- Fixed pivot for a lever that rocks 13.5° at every tool change. 150 a year.
- Datum: front face of the gearbox plate. The lever is in front, in oil; behind is the open air.
- Plate: 22 mm bore, with a seat for the nut 12 mm behind the datum.
- Nut: self-locking M20×1, 32 mm across, 9 mm high, tightened to 100 N·m from behind.
- Lever: runs on two needle bearings of 25 mm bore without inner rings, centred 10.5 and 25.5 mm in front. Its hub reaches from 4.1 to 31.9 mm and must be kept from sliding off; a 25 × 35 × 2 washer is available.
- A cam turns past the pin's end, its face 38 mm in front.
- Load: 2 kN sideways, acting 44.5 mm in front of the plate.

The needles run straight on the pin, so its surface has to be as hard as a bearing ring. It is turned from 16MnCr5, case-hardened on raceway and flange and ground; the thread stays soft.

The load acts beyond the pin's end and tilts it with 89 N·m. A 40 mm flange, 4 mm thick, is therefore clamped against the plate. At 100 N·m the nut pulls with about 25 kN, which resists some 500 N·m at the flange's edge. Bending where the 25 mm pin meets the flange is about 53 MPa.

The flange also stops the hub on one side. On the other, a groove for a circlip holds the washer. The pin ends at 37 mm, 1 mm short of the cam.

An O-ring on the 22 mm seat keeps the oil in. A 6 mm hexagon socket in the rear end holds the pin still while the nut is tightened.

CAD program (CadQuery, mm):

```python
"""Pivot pin."""

import math

import cadquery as cq

CAM_X = -68
NEEDLE = (25, 32, 12)
SMALL_NUT = (20, 32, 9)
PIN_CLIP = (23.9, 31, 1.2)
CORD_DEPTH = 1.15
CORD_W = 2.15
PIVOT_BORE = 22
CAM_W = 60
ROCKER_X = CAM_X + CAM_W / 2 + 1
PIN_FLANGE_D = 40
PIN_FLANGE_T = 4
WASHER_X = ROCKER_X + 3
PIN_D, PIN_SEAT, PIN_RING, PIN_RELIEF, PIN_L, SOCKET_AF, SOCKET_DEPTH = NEEDLE[0] - 0.01, PIVOT_BORE - 0.01, 3, 9, 23, 6, 6
PIN_UNDERCUT, PIN_GROOVE = (SMALL_NUT[0] - 1.6, PIN_RELIEF, 2), (PIN_CLIP[0], WASHER_X - 1.3, 1.3)  # diameter, start, width
PIN = [(PIN_D - 1, ROCKER_X), (PIN_D, ROCKER_X + 0.5), (PIN_D, -PIN_FLANGE_T), (PIN_FLANGE_D, -PIN_FLANGE_T), (PIN_FLANGE_D, 0), (PIN_SEAT, 0), (PIN_SEAT, PIN_RELIEF - 1.5),
       (SMALL_NUT[0], PIN_RELIEF), (SMALL_NUT[0], PIN_L - 1), (SMALL_NUT[0] - 2, PIN_L)]


def band(inner, outer, z, width):
    return cq.Workplane("XY", origin=(0, 0, z)).circle(outer / 2).circle(inner / 2).extrude(width)


def ring_groove(d, z):
    return band(d - 2 * CORD_DEPTH, d + 1, z, CORD_W)


pin = (
    cq.Workplane("XZ")
    .polyline([(0, ROCKER_X), *[(d / 2, z) for d, z in PIN], (0, PIN_L)])
    .close()
    .revolve(360, (0, 0, 0), (0, 1, 0))
    .cut(ring_groove(PIVOT_BORE, PIN_RING))
)
for d, z, width in (PIN_UNDERCUT, PIN_GROOVE):
    pin = pin.cut(band(d, PIN_FLANGE_D, z, width))

end = cq.Workplane("XY", origin=(0, 0, PIN_L))
pin = pin.copyWorkplane(end).hole(SOCKET_AF, SOCKET_DEPTH + 2)
pin = pin.copyWorkplane(end).polygon(6, SOCKET_AF / math.cos(math.pi / 6)).cutBlind(-SOCKET_DEPTH)

result = pin
```
